Lid for the dust bin of a robot vacuum. The owner lifts the bin out of a well in the robot by this lid, then opens it to change the filter.

Datum: the bin's rim, x from its middle, y from its front face.
- Bin 121.1 × 70.2 mm outside at the rim, R4, walls 2. Going down, its front wall leans in by 9° and the others by 0.6°.
- Catch ledges at x 0, 10 wide and 10 below the rim. Their faces stand 0.2 in front of the bin's front face and 0.9 behind its rear.
- The filter's top lies 7 below the rim, from x −47.6 to the right wall, and must be held down.
- Room: 2.6 above the rim and 1 round the bin; at the catches 16 wide, 5.4 out from the ledges' faces and, at the rear, 14 down from the rim.
- The full bin weighs 0.47 kg: 0.35 of dirt, and 0.12 of bin, lid and filter.
- If its inlet blocks, the bin sees 17 kPa of vacuum.
- Opened by hand, monthly. 60,000 a year.

There is no height for a handle, so the grip is sunk. Two wells, 18 mm square and 7 deep, leave a 10 mm web that finger and thumb can pinch. Their floors, with four corner pegs, also press the filter down.

Two catches hang from the long sides. Their barbs are square, so the full bin can be carried by the lid without letting go, and a flared tip lets a finger pull each one off. They spring 0.5 mm over 10 mm of length at 1.6 thick: 1.5 × 1.6 × 0.5 / 10² = 1.2% strain, which PC bears once a month.

Under 17 kPa the 2 mm plate sees about 10 MPa, treated as supported on the bin's walls.

A rim 3 mm deep locates the lid inside the bin with 0.1 of play. There is no gasket: this joint is above the filter, so a leak costs a little suction but lets no dust out.

It is moulded, with windows above the barbs to form them.

The model, in CadQuery:

```python
"""Bin lid, as it lies in the robot.

The origin is on the floor under the robot's centre: the bin's middle is at x 16, its front face at y 22.3 and its rim at z 75.
"""

from math import radians, tan
import cadquery as cq

WALL = 2
DRAFT = 0.6
LEAN = tan(radians(DRAFT))
COVE = WALL / 2  # radius in the corner between two walls
SHUT_OFF = 4  # degrees that an edge leans where the mould's halves shut on each other
BARB, HOOK_T, HOOK_W, HOOK_LEAN = 0.5, 1.4, 8, 0.2  # snap hooks
PLATE_Z = 19.5
PLATE_TOP = PLATE_Z + WALL
THROAT_Z = 38
THROAT_Y = 25.2
THROAT_LEAN = 9
BIN_X, BIN_REAR, BIN_TOP, BIN_CATCH = (-44, 76), 92, 75, 10
HEPA_TOP = 68
PARTITION_X = -31.6


def plate(w, h, r=0, *spots):
    s = cq.Sketch().push(list(spots) or [(0, 0)]).rect(w, h).reset()
    return s.vertices().fillet(r).reset() if r else s


def span(x0, x1, y0, y1, r=0):
    return plate(abs(x1 - x0), abs(y1 - y0), r, ((x0 + x1) / 2, (y0 + y1) / 2))


def pad(sketch, start, end, draft=0):
    """Extrudes a sketch from one height to another, narrowing by the draft as it goes."""
    return cq.Workplane("XY", origin=(0, 0, start)).placeSketch(sketch).extrude(end - start, taper=draft)


# lets the mould form the barb
HOOK_WINDOW = pad(span(-HOOK_LEAN, 1.8, -HOOK_W / 2, HOOK_W / 2), 0, WALL)


def throat_y(z, off=0):
    """The y, at a height, of the leaning face in the robot against which the bin's front wedges."""
    return THROAT_Y + off - (z - THROAT_Z) * tan(radians(THROAT_LEAN))


def bin_plan(z, grow=0):
    out = LEAN * (z - PLATE_TOP) + grow
    return span(BIN_X[0] - out, BIN_X[1] + out, throat_y(z, 3 - grow), BIN_REAR + out, 4 + grow)


BIN_MID, BIN_FACES = sum(BIN_X) / 2, (throat_y(BIN_TOP, 2.8), BIN_REAR + 1.5)  # the faces of the bin's catch ledges, front and rear
BIN_HOOKS = [
    cq.Location((BIN_MID, y + side * 0.1, BIN_TOP), (0, 0, 1), -side * 90)
    for y, side in zip(BIN_FACES, (-1, 1))
]


def bin_ears(grow=0, reach=4.4):
    return span(BIN_MID - 7 - grow, BIN_MID + 7 + grow, BIN_FACES[0] - reach - grow, BIN_FACES[1] + reach + grow, 1 + grow)


def lid_catch():
    """A square barb, so that the bin can be carried by its lid; a finger lifts it by the flared tip."""
    catch, back = BIN_CATCH + 0.05, -HOOK_T - 0.4
    side = [(back, 0), (-HOOK_LEAN, 0), (0, catch), (BARB + 0.1, catch), (BARB + 0.1, catch + 0.6), (-3.3, catch + 3.6),
            (-4.2, catch + 2.4), (back - 0.1, catch + 0.4)]
    return (
        cq.Workplane("XZ").polyline(side).close().extrude(HOOK_W, both=True)
        .intersect(cq.Workplane("XY").rect(20, HOOK_W).extrude(catch + 4, taper=SHUT_OFF))
        .rotate((0, 0, 0), (1, 0, 0), 180)
    )


grips = [(BIN_MID + x, 58) for x in (-14, 14)]

lid = pad(bin_plan(BIN_TOP), BIN_TOP, BIN_TOP + WALL).union(pad(bin_ears(reach=1.9), BIN_TOP, BIN_TOP + WALL))
for place in BIN_HOOKS:
    lid = lid.union(cq.Workplane(obj=lid_catch().val().moved(place)))
    lid = lid.cut(cq.Workplane(obj=HOOK_WINDOW.val().moved(place)))

rim = (
    cq.Workplane("XY")
    .placeSketch(*[bin_plan(z, -0.1 - WALL).moved(cq.Location((0, 0, z))) for z in (BIN_TOP - 3, BIN_TOP)])
    .loft(ruled=True)
)
room = pad(bin_plan(BIN_TOP - 3, -2 * WALL), BIN_TOP - 3, BIN_TOP).edges("|Z or >Z").fillet(COVE)
lid = lid.union(rim).cut(room)

# the finger wells, and a peg at each corner, hold the filter down
lid = (
    lid.union(pad(plate(22, 22, 6, *grips), BIN_TOP, HEPA_TOP, 3))
    .edges(cq.selectors.BoxSelector(
        (grips[0][0] - 12, 46, BIN_TOP - 0.1), (grips[1][0] + 12, 70, BIN_TOP + 0.1), boundingbox=True))
    .fillet(COVE)
)
wells = pad(plate(18, 18, 4, *grips), BIN_TOP + WALL, HEPA_TOP + WALL, 3).faces("<Z").edges().fillet(COVE)
pegs = (
    cq.Workplane("XY", origin=(0, 0, BIN_TOP))
    .pushPoints([(x, y) for x in (PARTITION_X + 3, BIN_X[1] - 6.5) for y in (32, BIN_REAR - 7)])
    .circle(2.4 / 2)
    .extrude(HEPA_TOP - BIN_TOP, taper=DRAFT)
)

result = lid.cut(wells).union(pegs)
```
